Between the last cell of a battery stack and the metal plate that clamps it we need electrical insulation. The cell's can may be live through a damaged film, and the plate is earthed.

The can's face is 173.9 mm wide and 129.7 mm high. The plate is 175.9 mm wide and rises 4.5 mm above the can. Steel bands run tight round the plate's sides, so nothing may stick out there. At the foot, another sheet already insulates the can from below.

Over the can's top edge we want 4 mm of creepage to the plate. An old, swollen stack presses with up to 12 kN, and the insulation must not creep thinner over the years. Every millimetre of stack length counts. The stack can reach 60 °C. We use 12,000 of these a year.

The sheet has to be thin, hard and a good insulator under lasting pressure. Twelve kN on 173.9 x 129.7 mm is only 0.53 MPa, but it acts for years, and a soft film could creep or be cut at the can's edges. I choose G10 glass-epoxy laminate, 0.5 mm thick, routed to outline.

It is 175.9 mm wide, the same as the plate, so it covers the can with 1 mm over at each side and stays inside the bands.

The height is 133.2 mm, 3.5 mm more than the can. The path from can to plate goes 3.5 mm up and 0.5 mm across the edge, which makes the 4 mm. The top stays 1 mm below the plate's. The corners are rounded to 1 mm.

The model, in OpenSCAD:

```openscad
// End liner.

$fn = 96;

CELL_W = 173.9;
CELL_H = 132.7;
POLE_H = 3;
CAN_H = CELL_H - POLE_H;
LINER_T = 0.5;
LINER_MARGIN = 3.5;  // floor and end liners reach past the cans, for 4 of creepage
BAND_PLAY = 0.5;  // at each side, for the cells' width and stagger and the liners' glue
STACK_W = CELL_W + 2 * (LINER_T + BAND_PLAY);
length = STACK_W;
width = CAN_H + LINER_MARGIN;
t = LINER_T;
corner = 1;

linear_extrude(height = t)
    offset(r = corner)
        square([length - 2 * corner, width - 2 * corner], center = true);
```
